Seal under the bottom cover of a robot's base:

- It lies in a flat recess 84 mm across and 1.0 mm deep. A central opening of 56 mm must stay free for wiring.
- The cover is a flat metal disc that comes to rest on the rim of the recess, so the closed gap is always 1.0 mm.
- Four M3 screws pass through the sealed area on a radius of 37 mm, 90° apart.
- It must keep out dust and splashing water, without pressure. The cover is seldom opened.
- The screws are small, and the cover is thin, so the seal must close under a light load.
- Yearly need: 2,000.

Light screws and a thin cover rule out solid rubber over so wide a ring, because it would bow the cover before it sealed. Closed-cell foam gives way easily and holds back splashes.

The gap is fixed at 1.0 mm, so the sheet's thickness sets the squeeze. At 1.5 mm it is pressed by a third, which takes up unevenness in both faces.

The outside is 83.5 mm, which leaves 0.25 mm all round so that the ring drops in without buckling. The bore matches the 56 mm opening. Four holes of 3.4 mm pass the screws and leave 3 mm of foam outside them and over 7 mm inside. The screws also keep the ring in place, so it needs no glue.

A flat ring with round holes is die-cut from sheet in one stroke.

CAD program (CadQuery, mm):

```python
"""Base gasket."""

import cadquery as cq

CLEAR = {2: 2.4, 2.5: 2.9, 3: 3.4, 4: 4.5, 5: 5.5, 6: 6.6}
FLOOR_SCREW_R = 37
FLOOR_GASKET = 1.5
FLOOR_GASKET_D = 83.5
WEB_BORE = 56

result = (
    cq.Workplane("XY")
    .circle(FLOOR_GASKET_D / 2)
    .circle(WEB_BORE / 2)
    .extrude(FLOOR_GASKET)
    .faces(">Z")
    .workplane(origin=(0, 0, 0))
    .polarArray(FLOOR_SCREW_R, 45, 360, 4)
    .hole(CLEAR[3])
)
```
